- Closes the cable channels in the top of a hanging robot's steel base, against dust and splashes (IP54). 100 a year.
- Datum: base centre, top face; mm. Channels are 20 wide, along (111,49) (62,63) (−38,63) (−54,50) (−76,50) (−98,72), and (−13,−121) (63,−2) (63,40) (42,63). Three branches join the well to (−38,63), (13,63) and (20,63). Cable holes of 30 are at (111,49), (−98,72) and (−13,−121), a well of 76 in the centre, and bays of 15 at (60,55.5), (−65,42.5), (1,−79) and (55.5,28).
- Foam in a rebate reaches 4 past the channels, 6 past the well, and pushes up.
- A motor with its leads rises through the centre, inside a 64 circle. A hexagonal cover, 78 across flats, with a corner on +X, stands round it; its M4 screws enter the base on a 96 circle at 30°, 150° and 270°.
- A connector box takes leads through two slots 20 wide on y = 63, end centres x = −40/−23 and 2/20. Its M3 screws pass at (−11,46.5), (−11,79.5), (32,79.5).
- Keep off the 14 mm bolt recesses at (102,15.5) and (140,15.5), repeated every 120°.
- A push-in breather needs a 16 hole in sheet about 2 thick.
- The top is wiped clean. The lid must be earthed.

The lid is flat and only has to press foam, so it is laser-cut from steel sheet, with no bends and no tooling. It is blackened, and its screws earth it to the base.

Eleven M3 countersunk screws keep the top smooth for wiping. Their sinks are 1.66 mm deep, which the 1.9 mm sheet just holds; 1.5 mm sheet would be cut through. The screws stand outside the foam, so they need no seals of their own.

The central opening is a hexagon 70 mm across flats. It clears the motor's 64 mm circle and leaves a 4 mm land under the cover's edge for a seal. The two slots match the box's cable rooms, and the screws of box and cover pass through plain holes into the base.

The breather's hole lies over a channel at (−3,−105), so it opens into the sealed space. The outline steps round the bolt recesses, so the bolts can be reached with the lid on.

The part in build123d (millimetres):

```python
"""Channel lid."""

import math
from types import SimpleNamespace as Sizes
from build123d import *

LEGS = (0, 120, 240)
CLEARANCE = {2: 2.4, 3: 3.4, 4: 4.5, 5: 5.5, 8: 9}
SINK_D = 6.72  # head of an ISO 10642 M3
LEAD_IN = 0.4
CUT = Mode.SUBTRACT


def polar(radius, angle):
    return radius * math.cos(math.radians(angle)), radius * math.sin(math.radians(angle))


def ring(diameter, count, start=0):
    return [polar(diameter / 2, start + 360 * k / count) for k in range(count)]


def round_legs(points):
    """Points of the first leg, repeated on all three."""
    return [polar(math.hypot(x, y), leg + math.degrees(math.atan2(y, x))) for leg in LEGS for x, y in points]


CHANNEL_W = 20
TRENCH_Y, SIGNAL_X, POWER_X = 63, -38, 13  # the channel under the connector box, and its two sockets
SCREW_LINE = CHANNEL_W / 2 + 6.5
LID_T, LID_R, LID_HOLE_AF = 1.9, 3, 70
LID_CORNERS = [(137, 84), (-56, 84), (-56, 72), (-73, 72), (-73, 98), (-124, 98), (-124, 58), (-28, -62), (-28, -102), (-40, -112), (-40, -147), (0, -147),
               (85, -8), (85, 24), (137, 24)]  # clear of the brackets' bolts
LID_SCREWS = round_legs([(125, 32.5), (125, 65.5)]) + [(60, TRENCH_Y + SCREW_LINE), (79.5, 15), (41, -67), (-65, 67), (-84, 35)]
VENT_AT = (-3, -105)
VENT_HOLE_D = 16
TOWER_SCREWS = ring(96, 3, 30)
BOX_SCREWS = [(-11, TRENCH_Y - SCREW_LINE), (-11, TRENCH_Y + SCREW_LINE), (32, TRENCH_Y + SCREW_LINE)]
BOX_ROOMS_X = [(-40, -23), (2, 20)]
POWER_SOCKET = Sizes(at=(POWER_X, TRENCH_Y), flange=28.6, holes=23, barrel=22.2, rear=20.6, bore=21.5, pins=(1, 6, 12))  # MIL-DTL-26482 14-19
SIGNAL_SOCKET = Sizes(at=(SIGNAL_X, TRENCH_Y), flange=31, holes=24.6, barrel=25.4, rear=23.8, bore=24.5, pins=(1, 9, 16))  # MIL-DTL-26482 16-26
SOCKETS = (POWER_SOCKET, SIGNAL_SOCKET)  # 20 of room between the plugs' coupling rings


def rounds(diameter, z0, z1, at=((0, 0),), mode=Mode.ADD, plane=Plane.XY):
    with Locations(*[plane.location * Pos(x, y, (z0 + z1) / 2) for x, y in at]):
        Cylinder(diameter / 2, abs(z1 - z0), mode=mode)


def holes(diameter, z0, z1, at=((0, 0),), plane=Plane.XY):
    rounds(diameter, z0, z1, at, CUT, plane)


def lead_in(diameter, face, inward, at=((0, 0),), size=LEAD_IN):
    with Locations(*[Pos(x, y, face + inward * size / 2) for x, y in at]):
        Cone(*(diameter / 2 + size, diameter / 2)[::inward], size, mode=CUT)


def raised(sketch, z0, z1, mode=Mode.ADD):
    extrude(Pos(0, 0, z0) * sketch, z1 - z0, dir=(0, 0, 1), mode=mode)


def hexagon(across_flats, radius=0, z=0):
    with BuildSketch(Plane.XY.offset(z)) as outline:
        RegularPolygon(across_flats / 2, 6, major_radius=False, rotation=30)
        if radius:
            fillet(outline.vertices(), radius)
    return outline.sketch


def strips(paths, width):
    for path in paths:
        for (x0, y0), (x1, y1) in zip(path, path[1:]):
            with Locations(((x0 + x1) / 2, (y0 + y1) / 2)):
                SlotCenterToCenter(math.hypot(x1 - x0, y1 - y0), width, rotation=math.degrees(math.atan2(y1 - y0, x1 - x0)))


def box_room(lap=0):
    """The cable rooms in the box, and the lid's windows under them; with a lap, what reaches that far past them and the sockets' bores."""
    with BuildSketch() as room:
        strips([[(x, TRENCH_Y) for x in ends] for ends in BOX_ROOMS_X], CHANNEL_W + 2 * lap)
        for socket in SOCKETS if lap else ():
            with Locations(socket.at):
                Circle(socket.bore / 2 + lap)
    return room.sketch


def tower_section(across_flats, radius, z=0):
    return Rot(0, 0, 30) * hexagon(across_flats, radius, z)


def lid_outline():
    with BuildSketch() as outline:
        Polygon(*LID_CORNERS, align=None)
        fillet(outline.vertices(), LID_R)
    return outline.sketch


def lid_windows():
    raised(box_room(), 0, LID_T, CUT)
    raised(tower_section(LID_HOLE_AF, 3), 0, LID_T, CUT)


with BuildPart() as lid:
    raised(lid_outline(), 0, LID_T)
    lid_windows()
    holes(VENT_HOLE_D, 0, LID_T, [VENT_AT])
    holes(CLEARANCE[3], 0, LID_T, LID_SCREWS + BOX_SCREWS)
    lead_in(CLEARANCE[3], LID_T, -1, LID_SCREWS, (SINK_D - CLEARANCE[3]) / 2)  # ISO 10642
    holes(CLEARANCE[4], 0, LID_T, TOWER_SCREWS)

result = lid.part
```
